In a three-pole switch, one piece must lift three contact bridges together and let them down again. Datum: the top of the rocker that drives it, with the contacts open; height is measured toward the bridges.

The rocker supports the piece at about 17 mm on each side of the centre. It lets it sink 4 mm to close the contacts. The bridges lie across it at x −13, 0 and 13, with their undersides 23.2 mm high. Each is 10 mm wide and 2 mm thick, with a waist 6.6 mm wide and 3.6 mm long. A coil spring, 6.6 mm across, presses on each with 19 N. The piece is guided low down in a slot of 44.7 × 3.5 mm, and at each pole in a slot of 10.6 × 3.7 mm.

Arcs burn close by, at 380 V between poles.

Three springs press with 57 N in all, and that load never leaves while the switch is off, so creep matters as much as strength. I use glass-filled PA6, in a V0 grade because of the arcs, and mould it flat as a 3 mm plate.

A bar 44 mm long and 6 mm high spans the rocker's two supports. The bending moment at its middle is 28.5 × 17 − 19 × 13 = 238 N·mm, which gives 13 MPa.

Three forks, each 10 mm wide, rise from the bar. Their notches are 7 mm wide: they take the bridge's waist with 0.2 mm on each side and also clear the spring. The prongs stand 2.5 mm above the bridge, so it cannot slip out endways.

The bar's lower edges are rounded by 1.4 mm to ride the rocker's ramps. Chamfers on the fork tips lead them into the upper slots at assembly.

The model, in CadQuery:

```python
"""Lifter."""

import cadquery as cq

ROCKER_H = 16.5
GAP = 3.2
POLE_PITCH = 13
CASE_WALL = 2
STRIP_T = 2
STRIP_W = 10
WAIST = 6.6
TIP_T = 1
CAGE_FLOOR = 2.5
CAGE_OPEN = 5
LIFTER_T = 3
LIFTER_BAR = 6
LIFTER_L = 44
WELL_H = ROCKER_H + LIFTER_BAR + 0.5
CASE_Z = WELL_H + CASE_WALL
STRIP_Z = CAGE_FLOOR + CAGE_OPEN
STRIP_TOP = STRIP_Z + STRIP_T
BRIDGE_Z = STRIP_TOP + 2 * TIP_T + GAP

seat = CASE_Z + BRIDGE_Z - ROCKER_H
standing = (True, False, True)

# a fork for each bridge
forks = (
    cq.Workplane("XY")
    .rarray(POLE_PITCH, 1, 3, 1)
    .box(STRIP_W, seat + 4.5, LIFTER_T, centered=standing)
)
notches = (
    cq.Workplane("XY", origin=(0, seat, 0))
    .rarray(POLE_PITCH, 1, 3, 1)
    .box(WAIST + 0.4, 5, LIFTER_T, centered=standing)
)

lifter = (
    cq.Workplane("XY")
    .box(LIFTER_L, LIFTER_BAR, LIFTER_T, centered=standing)
    .union(forks)
    .cut(notches)
)
lifter = lifter.edges("|X and <Y").fillet(1.4)
lifter = lifter.edges("|X and >Y").chamfer(0.9)  # leads into the case

result = lifter
```
